This closes the encoder at the back of a 42 mm square motor and carries a cable hood on its upper side. Distances run rearward from the motor's rear face, with x and y from the axis; 27 mm is available.

- Motor: M2.5 threads at (±17, ±7.5), 4.5 mm deep.
- Inside: a round base 31.7 mm across and 1.6 mm thick, which centres the cover. A board of 27.2 x 30.4 mm at 9.6 to 10.8 mm, with parts up to 15.05 mm. Its tab, 12.2 mm wide, rises through the upper side, and a plug enters there from above.
- Hood: sits flat at y = 21 mm. M2.5 screws at x = ±11.5, at 2.7 and 14.6 mm, reach 4 mm in. Pegs of 1.8 mm, 1.5 mm long, at x = ±12, 11.2 mm.

A pull on the cables loads the front two hood screws with 40 N together. Dusty room, IP40, 30,000 a year.

The hood's screws need real threads in a small wall, and the cover's own screws need long, narrow holes. Zinc die casting suits both: pins that taper to 2.1 mm core those holes from two sides, and drilling opens them to 2.9 mm.

The cover is 19 mm long with 2.5 mm walls and back, which leaves 1.45 mm behind the tallest part on the board. The outside has 1.5° draft.

Four bosses, 5.2 mm wide, run along the side walls. Their inner faces fit round the base with 0.08 mm of play at the tightest place and centre the cover. Screw heads sink 3 mm into the back. That is deeper than the back is thick, so collars inside carry them.

Two ribs under the upper wall thicken it to 4.4 mm, enough for the hood screws' 4 mm. A pad 28.4 mm wide is milled flat for the hood, with 2 mm holes for its pegs. A 13 mm slot, open at the top and front, lets the cover slide over the tab.

CAD program (CadQuery, mm):

```python
"""Encoder cover."""

import math
import cadquery as cq

FRAME = 42  # NEMA 17
CAP_CORNER_D = 54
FRONT_CAP = 9
REAR_CAP = 11
COVER = 19
SHEET, STATOR_SHEETS = 0.5, 56
STACK = STATOR_SHEETS * SHEET
STACK_END = FRONT_CAP + STACK
BODY = STACK_END + REAR_CAP
CAST_DRAFT = 1.5
CAST_FILLET = 0.8
STOCK = 0.4  # left on cast faces that are machined
M25 = 2.5
M25_CLEAR = 2.9
COVER_WALL, COVER_BACK, COVER_EDGE = 2.5, 2.5, 0.6
COVER_SCREWS = [(x * 17, y * 7.5) for x, y in ((1, 1), (-1, 1), (-1, -1), (1, -1))]
COVER_BOSS_D = 5.2
COVER_HEAD_D = 5
COVER_SINK = 3
COVER_RIB_W, COVER_RIB_FOOT = 5, 16.6  # take the hood's screws
COVER_SLOT, COVER_PAD_W = 13, 28.4
HOOD_SCREW_X = 11.5
HOOD_SCREW_YS = (50.7, 62.6)  # from the motor's front face, which lies BODY = 48 ahead of its rear face
HOOD_PEG_HOLE_D = 2
HOOD_SCREWS = [(x * HOOD_SCREW_X, y) for y in HOOD_SCREW_YS for x in (-1, 1)]
HOOD_PEGS = [(x * (HOOD_SCREW_X + 0.5), HOOD_SCREW_YS[1] - 3.4) for x in (-1, 1)]


def slope(degrees):
    return math.tan(math.radians(degrees))


def ring_of(points):
    """The body that an (r, z) outline sweeps about z."""
    return cq.Workplane("XZ").polyline(points).close().revolve(360, (0, 0, 0), (0, 1, 0))


def screw_cones(z, r1, r2, height):
    """A cone at each of the cover's screws, r1 at z and r2 at its far end."""
    cone = cq.Solid.makeCone(r1, r2, height)
    return (
        cq.Workplane("XY", origin=(0, 0, z))
        .pushPoints(COVER_SCREWS)
        .eachpoint(lambda loc: cone.moved(loc), useLocalCoordinates=True)
    )


def frame_block(start, end, inset=0):
    """The cover's outside or, with an inset, the room in it: full size at z = end, drafted toward z = start."""
    corner = CAP_CORNER_D / 2 - inset
    return (
        cq.Workplane("XY", origin=(0, 0, end))
        .rect(FRAME - 2 * inset, FRAME - 2 * inset)
        .extrude(start - end, taper=CAST_DRAFT)
        .intersect(ring_of([(0, start), (corner - (end - start) * slope(CAST_DRAFT), start), (corner, end), (0, end)]))
    )


def cover_outside():
    """The cover as cast, before its inside is cored: z = 0 is its back, and z runs toward the motor."""
    parting, pad = COVER + STOCK, FRAME / 2 + STOCK
    hood_pad = (  # pad under the hood
        cq.Workplane("XY", origin=(0, 0, parting))
        .center(0, pad + (parting - 1) * slope(CAST_DRAFT) - 3 / 2)
        .rect(COVER_PAD_W, 3)
        .extrude(1 - parting, taper=CAST_DRAFT)
    )
    return (
        frame_block(0, parting)
        .faces("<Z")
        .edges()
        .chamfer(COVER_EDGE)
        .union(hood_pad)
        # pockets for the screws' heads
        .cut(screw_cones(0, COVER_HEAD_D / 2 + 0.1, COVER_HEAD_D / 2 - 0.1, COVER_SINK))
    )


def cover_room():
    parting = COVER + STOCK
    depth = parting - COVER_BACK
    top = cq.Workplane("XY", origin=(0, 0, parting))

    # screw bosses, and ribs for the hood's screws
    bosses = (
        top.pushPoints([(x + math.copysign(COVER_BOSS_D / 2, x), y) for x, y in COVER_SCREWS])
        .slot2D(2 * COVER_BOSS_D, COVER_BOSS_D)
        .extrude(-depth, combine=False, taper=-CAST_DRAFT)
    )
    rib_section = (
        cq.Sketch()
        .push([(-HOOD_SCREW_X, COVER_RIB_FOOT + 6 / 2), (HOOD_SCREW_X, COVER_RIB_FOOT + 6 / 2)])
        .rect(COVER_RIB_W, 6)
        .reset()
        .vertices()
        .fillet(1.5)
        .reset()
    )
    ribs = top.placeSketch(rib_section).extrude(-depth, combine=False, taper=-CAST_DRAFT)

    # collars behind the heads' pockets
    collars = screw_cones(
        COVER_BACK, COVER_HEAD_D / 2 + 1.5, COVER_HEAD_D / 2 + 1.3, COVER_SINK + 1.4 - COVER_BACK
    )

    # slot for the board's tab and the encoder socket
    slot = (
        top.center(0, FRAME / 2)
        .rect(COVER_SLOT + 2 * depth * slope(CAST_DRAFT), 8)
        .extrude(-depth, combine=False, taper=CAST_DRAFT)
    )
    return (
        frame_block(COVER_BACK, parting, COVER_WALL)
        .cut(bosses)
        .cut(ribs)
        .cut(collars)
        .faces("<Z")
        .edges()
        .fillet(CAST_FILLET / 2)
        .union(slot)
    )


def make_cover_casting():
    return cover_outside().cut(cover_room())


# the rim and the hood's pad are machined to z = COVER and y = FRAME / 2
machined = cq.Workplane("XY").box(2 * FRAME, 2 * FRAME, 2 * FRAME).translate((0, -FRAME / 2, COVER - FRAME))
cover = (
    make_cover_casting()
    .intersect(machined)
    .cut(cq.Workplane("XY").pushPoints(COVER_SCREWS).circle(M25_CLEAR / 2).extrude(COVER))
)
for places, d, depth in ((HOOD_SCREWS, M25, 6), (HOOD_PEGS, HOOD_PEG_HOLE_D, 6)):
    cover = cover.cut(
        cq.Workplane("XZ", origin=(0, FRAME / 2, 0))
        .pushPoints([(x, BODY + COVER - y) for x, y in places])
        .circle(d / 2)
        .extrude(depth)
    )

result = cover
```
